Two kinds of shaft in the crawler's drive run in paired ball bearings, and the inner rings of each pair need something between them. I want one part for both.

On the four wheel axles the bearings are 6002, on a 15 mm shaft; the facing sides of the inner rings are 13 mm apart and the rings measure 20.4 mm outside. On the two motor pinions they are 6902, on a 15.01 mm shaft, again 13 mm apart, with inner rings 19.2 mm outside. The part turns with the shaft and must not touch cages or outer rings. It passes the force when the rings are pressed on; allow 2 kN. It sits in a closed, greased housing. We need 900 a year.

Both pairs leave 13 mm, so a plain sleeve of that length serves all six places. The smaller ring sets the outside: 19 mm stays just inside the 19.2 mm of the 6902 and so clears the cages of both types. The 15.2 mm bore slides freely over either shaft, because the bearings do the centring.

With 0.3 mm chamfers on all edges, the end faces keep about 70 mm². At 2 kN that is 29 N/mm², far below what stainless 303 bears. The chamfers also keep burrs off the rings, which would tilt them.

It is turned from bar and parted off. Stainless needs no plating, which would add to the length that matters here.

CAD program (OpenSCAD, mm):

```openscad
// Bearing spacer.

$fn = 96;

SPACER_L = 13;
bore_r = 7.6;
outer_r = 9.5;
chamfer = 0.3;

// Half section (radius, height), revolved about z.
rotate_extrude()
    polygon([
        [bore_r + chamfer, 0],
        [outer_r - chamfer, 0],
        [outer_r, chamfer],
        [outer_r, SPACER_L - chamfer],
        [outer_r - chamfer, SPACER_L],
        [bore_r + chamfer, SPACER_L],
        [bore_r, SPACER_L - chamfer],
        [bore_r, chamfer]
    ]);
```
